Two mirrored gibs guide a press ram on its sloping cast-iron flanks. Each needs a renewable running face.

Sizes run rearward along the slope from the flank's front edge, and up from the guide's middle.
- Flank: 51.9 mm wide, at 30 degrees to the fore-and-aft line. The guide is 260 mm high.
- Gib seat: parallel to the flank, 8 mm from it. Play to keep: 0.04 mm.
- The gib's front face crosses this gap from 6.9 mm at the seat to 2.3 at the flank. A rear way, which also needs oil, crosses the flank's line at 55 mm.
- In the seat: M5 threads at 28 mm, 40 and 115 up and down; a 4 mm oil hole at 40 mm, 60 up.
- Ram: 160 strokes a minute of up to 50 mm, with at least 165 mm of height in contact.
- Side force at most: clutch 4950 N m / rod 0.31 m = 16 kN.
- 120 a year.

One strip for both sides halves the kinds of part to stock. Turned end for end, it fits the other gib, so the screw holes lie evenly about the middle and there are two oil holes, 60 mm up and down. One meets the gib's hole; the seat closes the other.

The load is light: 16 kN / cos 30° on 49 x 165 mm is 2.3 N/mm² on average. Wear under scant oil matters more, so I mill the strip from CuSn12, which runs well on cast iron.

It is 7.96 mm thick, which leaves the 0.04 mm of play in the 8 mm gap. The front edge is bevelled to lie flush with the gib.

Four countersunk M5 screws hold it. Their sinks are 12.4 mm across for 11.2 mm heads, so the heads lie 0.6 mm under the face and stay clear of the ram as the bronze wears.

A zigzag groove, 4 mm wide and 1 mm deep, spreads the oil over the height. Branches run out at the rear edge to feed the rear way.

The model, in FreeCAD:

```python
"""Gib strip. Its back is z = 0, and x runs along the dovetail. It fits either side: one of its two feed holes meets the gib's."""

import math
import FreeCAD as App
import Part
from FreeCAD import Vector

Z = Vector(0, 0, 1)
SIDES = (-1, 1)  # toward either end of the strip
WAY_H = 260
DOVETAIL_X = 22
DOVETAIL = 30
GIB_X = 24
GIB_PLAY = 0.04
STRIP_T = 8
STRIP_W = 53
GIB_OIL = (123, 190)
STRIP_SCREW_ZS, STRIP_SCREW_AT, STRIP_SINK, STRIP_OIL_AT, STRIP_GROOVE = (15, 90, 170, 245), 28, 12.4, 40, (4, 1)


def polar(r, degrees):
    return r * math.cos(math.radians(degrees)), r * math.sin(math.radians(degrees))


def outline(points, r):
    """A face that reaches r to each side of the path through points, with round ends and outer corners."""
    loop = points + points[-2:0:-1]  # there and back, with the edge on the right
    corners = []
    for before, at, after in zip(loop[-1:] + loop[:-1], loop, loop[1:] + loop[:1]):
        u, v = (at - before).normalize(), (after - at).normalize()
        m, n = u.cross(Z), v.cross(Z)
        if u.cross(v).z > -1e-9:  # an end or an outer corner
            corners.append([at + m * r, at + (u - v).normalize() * r, at + n * r])
        else:
            corners.append([at + (m + n) * (r / (1 + m.dot(n)))])
    edges = []
    for here, there in zip(corners, corners[1:] + corners[:1]):
        if len(here) == 3:
            edges.append(Part.Arc(*here).toShape())
        edges.append(Part.LineSegment(here[-1], there[0]).toShape())
    return Part.Face(Part.Wire(edges))


STRIP_H, STRIP_FEED = STRIP_T - GIB_PLAY, GIB_OIL[1] - WAY_H / 2
STRIP_EDGE = [(GIB_X - DOVETAIL_X + off * polar(1, DOVETAIL)[1]) / polar(1, DOVETAIL)[0] for off in (STRIP_T, GIB_PLAY)]  # the front edge, at the back and at the face
STRIP_ZIGZAG = [(14, -STRIP_FEED - 35), (STRIP_OIL_AT, -STRIP_FEED), (45, -25), (14, 0), (45, 25), (STRIP_OIL_AT, STRIP_FEED), (14, STRIP_FEED + 35)]

screws = [Vector(STRIP_SCREW_AT, z - WAY_H / 2, STRIP_H) for z in STRIP_SCREW_ZS]
feeds = [Vector(STRIP_OIL_AT, s * STRIP_FEED, STRIP_H) for s in SIDES]

corners = [(STRIP_EDGE[0], 0), (STRIP_W, 0), (STRIP_W, STRIP_H), (STRIP_EDGE[1], STRIP_H)]
profile = Part.makePolygon([Vector(x, -WAY_H / 2, z) for x, z in corners + corners[:1]])
strip = Part.Face(profile).extrude(Vector(0, WAY_H, 0))

for start in screws + feeds:
    strip = strip.cut(Part.makeCylinder(5.5 / 2, STRIP_H, start, -Z))
for start in screws:  # the heads lie under the face
    strip = strip.cut(Part.makeCone(STRIP_SINK / 2, 0, STRIP_SINK / 2, start, -Z))

# oil grooves, with a branch from each feed hole to the rear edge, for the rear way
width, depth = STRIP_GROOVE
zigzag = [Vector(x, y, STRIP_H - depth) for x, y in STRIP_ZIGZAG]
strip = strip.cut(outline(zigzag, width / 2).extrude(Z * depth))
for feed in feeds:
    corner = feed - Vector(0, width / 2, depth)
    strip = strip.cut(Part.makeBox(STRIP_W - STRIP_OIL_AT, width, depth, corner))

result = strip.removeSplitter()
Part.show(result)
```
